Please design the body of the picking arm's forearm. It holds the servo and bearings of a rod that rolls the wrist, and bolts to the elbow.

Datum: the rod's axis, z toward the hand, with z = 0 level with the elbow's axis. That axis crosses at x = -22, square to the rod.

- Elbow hub: flat face 17 mm beside the rod's axis, 6 mm centre pin, M4 threads at z ±13.5 and 5 mm either side of the elbow's axis.
- Rod bearings: 15 × 24 × 5, at z -3 to 2 and 19 to 24.
- Servo: ears seat at z = -34, output on the rod's axis. Its case is 40.4 × 20 with its middle at x = -10.1; screws 49.5 × 10.
- The rod's coupling screw, at z = -8.5, must be reached from outside.

Worst load: 61 N sideways at z = 276. Damp air. Five a year.

Servo, rod and elbow have to stay in line with each other, which one solid block does best. I mill it from acetal, which holds its bearing seats in damp air, working from both ends; the cross holes follow in a jig.

The seat is bored 23.91 mm for a press fit and ends at a 20 mm lip ahead of the front bearing. Both bearings go in from the servo's end. They are 22 mm apart, so 61 N at the hand puts 61 × 276.5 / 22 = about 770 N on the front one, or 6 MPa on its seat.

The elbow's bolts cross the full 34 mm width in close 4.2 mm holes. They pass 2.9 mm from the bearing seat.

At the back, a pocket 9.6 mm deep takes the servo's lid, with four M3 threads around it. Ahead of z = 19 the block shrinks to a round nose of 32 mm. A 6 mm hole at 40° leads a key to the coupling screw.

The part in FreeCAD (millimetres):

```python
"""Forearm block."""

import math
import FreeCAD as App
import Part
from FreeCAD import Vector

THREAD_PITCH = {1.6: 0.35, 2: 0.4, 3: 0.5, 4: 0.7, 5: 0.8, 6: 1}
CLOSE_M4 = 4.2  # for a bolt that carries torque
PLASTIC_GRIP = 0.09
BEARINGS = {"6001": (12, 28, 8, 17.1), "608": (8, 22, 7, 12.4), "6802": (15, 24, 5, 17.9),
            "6704": (20, 27, 4, 22.2)}  # bore, outside, width, inner ring
SERVO_MID = -10.1
SERVO_HOLES = [(SERVO_MID + x * 49.5 / 2, y * 5) for x in (-1, 1) for y in (-1, 1)]
SERVO_WINDOW = (41.4, 21)
ACCESS_D = 6
SERVO_POCKET = 9.6
SERVO_POCKET_R = 2.5
ELBOW_PILOT = (6, 2.5)
ELBOW_BOLTS = (27, 10)  # along the forearm and across it
FOREARM_W, FOREARM_DROP, FOREARM_FROM, FOREARM_STEP, FOREARM_TO, FOREARM_UP, FOREARM_DOWN = 34, 22, -34, 19, 26, 40, 20
FOREARM_BEARINGS, FOREARM_LIP, ROD_ACCESS_ANGLE = (-3, 19), 2, 40
ROD_SET_Z = -8.5
UP = Vector(0, 0, 1)
LEFT = Vector(0, 1, 0)


def corners(size, centre=(0, 0)):
    return [(centre[0] + x * size[0] / 2, centre[1] + y * size[1] / 2) for x in (-1, 1) for y in (-1, 1)]


def upright_edges(shape, x_from, x_to):
    """The straight edges along z whose x lies between two limits."""
    return [e for e in shape.Edges
            if isinstance(e.Curve, Part.Line)
            and e.BoundBox.ZLength > 1 and e.BoundBox.XLength < 0.01 and e.BoundBox.YLength < 0.01
            and x_from < e.CenterOfMass.x < x_to]


def drill_point(r):
    return r / math.tan(math.radians(59))


def drilled(d, depth, start, way, blind=False):
    """A hole from start, along the unit vector way."""
    hole = Part.makeCylinder(d / 2, depth, start, way)
    if blind:
        hole = hole.fuse(Part.makeCone(d / 2, 0, drill_point(d / 2), start + way * depth, way))
    return hole


def tapped(d, depth, start, way, blind=False):
    """A thread, plain at its major diameter; a blind one is drilled three pitches deeper."""
    hole = drilled(d, depth, start, way)
    if blind:
        hole = hole.fuse(drilled(d - THREAD_PITCH[d], depth + 3 * THREAD_PITCH[d], start, way, blind=True))
    return hole


def servo_pocket(z):
    """Room for a servo's lid and its four threads, up from z."""
    length, width = SERVO_WINDOW
    pocket = Part.makeBox(length, width, SERVO_POCKET, Vector(SERVO_MID - length / 2, -width / 2, z))
    pocket = pocket.makeFillet(SERVO_POCKET_R, upright_edges(pocket, -100, 100))
    return [pocket] + [tapped(3, 9, Vector(x, y, z), UP, blind=True) for x, y in SERVO_HOLES]


FOREARM_SEAT = BEARINGS["6802"][1] - PLASTIC_GRIP
FOREARM_MOUTH = FOREARM_SEAT + 1.05
FOREARM_NOSE, FOREARM_BORE = FOREARM_W - 2, 20


def make_forearm_block():
    """Holds the roll servo and the rod's bearings. z runs along the forearm from the elbow's axis, x away from that axis."""
    seat, lip = FOREARM_SEAT / 2, FOREARM_TO - FOREARM_LIP
    block = Part.makeBox(FOREARM_DOWN + FOREARM_UP + 1, FOREARM_W, FOREARM_STEP - FOREARM_FROM,
                         Vector(-FOREARM_UP - 1, -FOREARM_W / 2, FOREARM_FROM))
    block = block.makeFillet(9, upright_edges(block, 0, 100))
    block = block.makeFillet(6, upright_edges(block, -100, -FOREARM_UP))
    nose = Part.makeCylinder(FOREARM_NOSE / 2, FOREARM_TO - FOREARM_STEP, Vector(0, 0, FOREARM_STEP))
    block = block.fuse(nose).removeSplitter()

    cuts = servo_pocket(FOREARM_FROM)
    for r, top in [(FOREARM_MOUTH / 2, FOREARM_BEARINGS[0] - 1), (seat, lip), (FOREARM_BORE / 2, FOREARM_TO)]:
        cuts.append(Part.makeCylinder(r, top - FOREARM_FROM, Vector(0, 0, FOREARM_FROM)))
    cuts.append(drilled(ELBOW_PILOT[0], FOREARM_W, Vector(-FOREARM_DROP, -FOREARM_W / 2, 0), LEFT))
    for z, x in corners(ELBOW_BOLTS):
        cuts.append(drilled(CLOSE_M4, FOREARM_W, Vector(x - FOREARM_DROP, -FOREARM_W / 2, z), LEFT))
    angle = math.radians(ROD_ACCESS_ANGLE)
    out = Vector(math.cos(angle), math.sin(angle), 0)
    cuts.append(drilled(ACCESS_D, FOREARM_UP, out * FOREARM_UP + Vector(0, 0, ROD_SET_Z), out * -1))  # to the rod's set screw

    for tool in cuts:
        block = block.cut(tool)
    return block.removeSplitter()


result = make_forearm_block()
Part.show(result)
```
